While a breaker is closed, one small lever has to anchor its toggle linkage, and let it collapse the moment a half-cut trip shaft turns away. The lever is pressed on a 10 mm pivot shaft; the trip shaft, 10 mm in diameter and cut to half over a width of 8 mm, lies 43 mm from that pivot and takes 760 N from the lever. About 100 degrees round from the point of contact, 32 mm from the pivot, an 8 mm pin is pressed in for the linkage, and a light return spring hooks in 31 mm out, 21 degrees to the other side. It swings 28 degrees, must push the trip shaft aside when it resets, and should keep its edge for 5,000 operations; 1,000 a year.

The contact decides the material: a narrow edge slides off under 760 N each time, so it must be hard, while the press bores should stay tough. 42CrMo4 allows both. The 6 mm blank is laser-cut without its two press bores; they are drilled and reamed to 9.97 and 7.97 mm, since a laser can't hold an interference of 0.03 mm and leaves a hard, brittle rim on this steel. Only the nose is induction-hardened, and its bearing face is then ground.

The nose reaches 42 mm from the pivot, 1 mm short of the trip shaft's axis. Its bearing face points straight at the pivot, so the load stands square to the arm. The tip follows an arc centred 8 mm to the side of the pivot, which draws it back to about 40 mm at the far corner; this slope nudges the trip shaft aside on the return. At the hub the nose is 10 mm deep: 760 N x 30 mm over 100 mm³ is 228 MPa. Inside corners are rounded to 3.5 mm. Six millimetres of thickness leaves room within the shaft's 8 mm cut.

CAD program (FreeCAD, mm):

```python
"""Hatchet. Anchors the toggle for as long as its nose, which lies along x, bears on the trip shaft. The nose is backed off, to push the shaft aside as it resets."""

import math
import FreeCAD as App
import Part
from FreeCAD import Vector

CONTACT_PIVOT, CONTACT_OPEN, CONTACT_WIPE = (222, 130), 16, 3  # the carrier leans forward when open, and rearward when shut
CARRIER_EYE = (-50, 85)
PIN = 8
ROD = 10
PRESS = 0.03
POLE_SHAFT = (102, 245)
LEVER = 35
POLE_LINK = 68
CAM_SHAFT = (-12, 175)
CAM_ROLLER = 22
DRIVE_CAM = (33, 48)
MAIN_LINK, GUIDE_LINK = 67.5, 95
HATCHET, HATCHET_ARM, HATCHET_NOSE, BACK_OFF = (-10, 256), 32, 42, 8
TRIP_SHAFT_ANGLE = 125
LEVER_WIDE = 6


def polar(radius, angle, centre=(0, 0)):
    return (centre[0] + radius * math.cos(math.radians(angle)), centre[1] + radius * math.sin(math.radians(angle)))


def heading(start, end):
    return math.degrees(math.atan2(end[1] - start[1], end[0] - start[0]))


def swung(point, angle, centre=(0, 0)):
    """Where a point, given from a centre, lies after a turn about it."""
    return polar(math.hypot(*point), heading((0, 0), point) + angle, centre)


def knee(a, reach_a, b, reach_b):
    """Where two links from a and b meet, to the right of the line from a to b."""
    apart = math.dist(a, b)
    return polar(reach_a, heading(a, b) - math.degrees(math.acos((reach_a**2 + apart**2 - reach_b**2) / (2 * reach_a * apart))), a)


EYE_OPEN, EYE_SHUT = (swung(CARRIER_EYE, angle, CONTACT_PIVOT) for angle in (CONTACT_OPEN, -CONTACT_WIPE))
LEVER_OPEN, LEVER_SHUT = (knee(POLE_SHAFT, LEVER, eye, POLE_LINK) for eye in (EYE_OPEN, EYE_SHUT))
KNEE_OPEN, KNEE_SHUT = (knee(CAM_SHAFT, DRIVE_CAM[1] + CAM_ROLLER / 2, tip, MAIN_LINK) for tip in (LEVER_OPEN, LEVER_SHUT))
HATCHET_TRIPPED, HATCHET_LATCHED = (knee(HATCHET, HATCHET_ARM, roller, GUIDE_LINK) for roller in (KNEE_OPEN, KNEE_SHUT))
HATCHET_SWING = (heading(HATCHET, HATCHET_TRIPPED) - heading(HATCHET, HATCHET_LATCHED)) % 360
NOSE_ANGLE = TRIP_SHAFT_ANGLE - 6.7 + HATCHET_SWING  # the hatchet's latching face, tripped
HATCHET_EYE = polar(31, NOSE_ANGLE - 21, HATCHET)


def outline(arcs):
    """A closed face from arcs (radius, start angle, end angle, centre), with straight lines across the gaps."""
    edges = []
    last = Vector(*polar(*arcs[-1][:1], arcs[-1][2], arcs[-1][3]), 0)
    for radius, start, end, centre in arcs:
        first, middle, final = (Vector(*polar(radius, angle, centre), 0) for angle in (start, (start + end) / 2, end))
        if last.distanceToPoint(first) > 1e-6:
            edges.append(Part.makeLine(last, first))
        edges.append(Part.Arc(first, middle, final).toShape())
        last = final
    return Part.Face(Part.Wire(edges))


def disc(diameter, centre=(0, 0)):
    return Part.makeCylinder(diameter / 2, LEVER_WIDE, Vector(*centre, 0))


def about(centre, *points):
    return [(point[0] - centre[0], point[1] - centre[1], *point[2:]) for point in points]


pin, eye = (swung(point, -NOSE_ANGLE) for point in about(HATCHET, HATCHET_TRIPPED, HATCHET_EYE))

boss, arm, lug, deep = 22 / 2, 16 / 2, 8 / 2, 10
ease = 3.5  # inside corners are rounded, as a cutter leaves them
nose = math.hypot(HATCHET_NOSE, BACK_OFF)
tilt = heading((0, 0), pin)

# Directions from the boss, and from the eye, to the centres of the inside corners
reach, lug_reach = boss + ease, lug + ease
over = math.degrees(math.asin(ease / reach))
under = math.degrees(math.asin((deep + ease) / reach))
side = math.degrees(math.asin((arm + ease) / reach))
dip = math.degrees(math.asin((deep + ease + eye[1]) / lug_reach))

profile = outline([
    (nose, -math.degrees(math.asin((deep + BACK_OFF) / nose)), -math.degrees(math.asin(BACK_OFF / nose)), (0, BACK_OFF)),
    (ease, 270, 180 + over, polar(reach, over)),
    (boss, over, tilt - side, (0, 0)),
    (ease, tilt - side + 180, tilt + 90, polar(reach, tilt - side)),
    (arm, tilt - 90, tilt + 90, pin),
    (ease, tilt - 90, tilt + side - 180, polar(reach, tilt + side)),
    (boss, tilt + side, 360 - under, (0, 0)),
    (ease, 180 - under, 90, polar(reach, -under)),
    (ease, 90, dip, polar(lug_reach, 180 + dip, eye)),
    (lug, 180 + dip, 360 - dip, eye),
    (ease, 180 - dip, 90, polar(lug_reach, -dip, eye)),
])

part = profile.extrude(Vector(0, 0, LEVER_WIDE))
for hole in (disc(ROD - PRESS), disc(PIN - PRESS, pin), disc(3, eye)):
    part = part.cut(hole)

result = part
Part.show(result)
```
